- Fixed passage for the moving stem of a vacuum switch. It joins bellows to cap, and carries a guide and its nut. Datum: the cap's inner face, z = 0, outward positive.
- Cap: 1 mm thick, with a 44 mm hole, brazed vacuum-tight.
- A screen of 0.6 mm sheet with a 50 mm hole lies under the cap and needs support from below, with 0.1 mm for filler.
- Bellows: its cuff, 36 mm bore and 2 mm long, starts at z = −2 and runs inward.
- Guide: a sleeve 33.8 mm across, its flange resting at z = 11. Two opposite lugs, 5.04 mm wide and 6.5 mm deep, reach 38.9 mm across and bring up to 40 N·m.
- Nut: M42 × 1.5, its foot at z = 1.5.
- A 32 mm shoulder on the stem passes through.
- The stem carries 1,250 A at 50 Hz.
- 20,000 a year.

A magnetic ring round 1,250 A of alternating current would heat up, so the collar is 304L. It is turned from tube, and two notches are milled.

A 49.8 mm flange lies under the cap and a 43.8 mm seat fills its hole, both with a small gap for braze. The flange steps out to a 53 mm rim 0.7 mm lower, which holds the screen and its filler. Below that, a lip 35.9 mm across and 2.5 mm long takes the cuff, with a 0.5 mm lead-in.

The 34 mm bore passes the stem's shoulder and takes the sleeve. The guide's flange rests on the top at z = 11. Notches 5 mm wide grip the lugs tightly; at 40 N·m each takes about 1,100 N. They are 7 mm deep, so the lugs never bottom, and they end at z = 4, well above the brazed joint.

The M42 thread also ends there, in a relief 3 mm wide.

The part in FreeCAD (millimetres):

```python
"""Collar. Its flange lies under the cap at z = 0; the rim carries the screen, and the lip takes the bellows' cuff."""

import FreeCAD as App
import Part
from FreeCAD import Vector

BORED, PUNCHED = 0.1, 0.2  # play for braze, off the spigot in such a hole
EDGE = 0.3
CAP_T, CAP_HOLE = 1, 44
FLANGE_D, FLANGE_T = 50, 2  # the screen's hole, which the flange fills; height of flange and rim together
SCREEN_T = 0.6
FOIL = 0.1
BELLOWS_BORE = 36
CUFF, LEAD_IN = 2, 0.5
BOSS_H = 13
BOSS_T, BOSS_LIFT = 1.5, 0.5
BOSS_THREAD = 42
RELIEF_W, RELIEF_DEPTH = 3, 1
COLLAR_BORE, COLLAR_RIM = 34, 53
GUIDE_T = 2
GUIDE_FILLET = 0.5
KEYS = 2
LUG_W = 5
NOTCH_H = 7
CUFF_SEAT = CUFF + LEAD_IN
COLLAR_H = CAP_T + BOSS_LIFT + BOSS_H - BOSS_T - GUIDE_T
COLLAR_STEP = SCREEN_T + FOIL


def shaft_r(hole, play=BORED):
    """Radius of the spigot that is brazed into a hole."""
    return (hole - play) / 2


flange, seat = [shaft_r(hole, PUNCHED) for hole in (FLANGE_D, CAP_HOLE)]
lip, rim, bottom = shaft_r(BELLOWS_BORE), COLLAR_RIM / 2, -FLANGE_T - CUFF_SEAT
bore, thread, root = COLLAR_BORE / 2, BOSS_THREAD / 2, BOSS_THREAD / 2 - RELIEF_DEPTH

section = [
    (bore, bottom),
    (lip - LEAD_IN, bottom), (lip, bottom + LEAD_IN),
    (lip, -FLANGE_T), (rim, -FLANGE_T),
    (rim, -COLLAR_STEP), (flange, -COLLAR_STEP),
    (flange, 0), (seat, 0),
    (seat, CAP_T - EDGE), (seat - EDGE, CAP_T),
    (root, CAP_T), (root, CAP_T + RELIEF_W), (thread, CAP_T + RELIEF_W),
    (thread, COLLAR_H - RELIEF_DEPTH), (thread - RELIEF_DEPTH, COLLAR_H),
    (bore + GUIDE_FILLET, COLLAR_H), (bore, COLLAR_H - GUIDE_FILLET),
]
points = [Vector(x, 0, z) for x, z in section]
profile = Part.Face(Part.makePolygon(points + points[:1]))
collar = profile.revolve(Vector(0, 0, 0), Vector(0, 0, 1), 360)

notch = Part.makeBox(bore, LUG_W, 2 * NOTCH_H, Vector(bore / 2, -LUG_W / 2, COLLAR_H - NOTCH_H))
for i in range(KEYS):
    collar = collar.cut(notch.rotated(Vector(0, 0, 0), Vector(0, 0, 1), i * 360 / KEYS))

result = collar
Part.show(result)
```
